One shaft carries the front of a delivery robot's frame on its two swinging wheel arms. Distances are from the robot's centreline, the same on both sides.
- Sits in 25 mm reamed holes in two upright plates, each from 197 to 200 mm, and is pushed in from one side and set with retaining compound.
- From 200 to 290.5 mm it carries a stack of shim rings, a plain bush and a link with 25 mm bore bushes. The link swings through 15 degrees and runs dry.
- A standard 25 x 1.2 mm circlip must hold each stack from outside.
- Loads at each end: 750 N upward at 218 mm, and 265 N fore and aft at 265 mm when the brakes shut.
- The robot is over its mass target.
- Wet floors; 100 a year.

The bushes fix the diameter at 25 mm, and that is more than the load needs, so I use tube. Bending at the plate is 750 x 19.5 mm = 14.6 N m upward and 265 x 67 mm = 17.8 N m fore and aft, together 23 N m. A 25 x 2 tube has a section modulus of 762 mm3, so the stress is 30 MPa. It weighs about 0.7 kg, where a solid bar would weigh 2.3 kg.

Stainless 304 needs no coating that would spoil the running fit. The tube is ordered 0.2 to 0.4 mm oversize outside, because stock sold as 25 mm may measure 24.9 mm and would not clean up. The ends are faced and grooved in the lathe, then the whole length is ground centreless to 24.96 mm, which slides through both plates and suits the bushes.

The circlip grooves start at 290.5 mm and are 1.3 mm wide and 23.9 mm in diameter. They leave 1.45 mm of wall beneath and 2.2 mm of shaft outside. Overall length is 588 mm, with 0.5 mm chamfers.

CAD program (CadQuery, mm):

```python
"""Cross shaft."""

import cadquery as cq

RIB_X = 197
RIB_T = 3
RIB_FACE = RIB_X + RIB_T
LINK_W = 45
SHAFT_D, SHAFT_WALL, SHAFT_PLAY, SHAFT_END = 25, 2, 0.04, 294  # ground to f7
BUSH_T = 1.5
SHIM_T, END_PLAY = 1, 0.5  # DIN 988
GROOVE_D = 23.9
GROOVE_W = 1.3
SADDLE_L = 40
COLLAR_X = RIB_FACE + SADDLE_L
LINK_X = COLLAR_X + SHIM_T + END_PLAY + BUSH_T
GROOVE_X = LINK_X + LINK_W + BUSH_T + SHIM_T
LEAD_IN = 0.5


def make_ring(outside, inside, height):
    return cq.Workplane("XY").circle(outside / 2).circle(inside / 2).extrude(height)


ring = make_ring(SHAFT_D, GROOVE_D, GROOVE_W)

result = (
    cq.Workplane("XY")
    .circle((SHAFT_D - SHAFT_PLAY) / 2)
    .extrude(SHAFT_END, both=True)
    .edges("%CIRCLE")
    .chamfer(LEAD_IN)
    .faces(">Z")
    .workplane(origin=(0, 0, 0))
    .hole(SHAFT_D - 2 * SHAFT_WALL)
    .cut(ring.translate((0, 0, GROOVE_X)))
    .cut(ring.translate((0, 0, -GROOVE_X - GROOVE_W)))
)
```
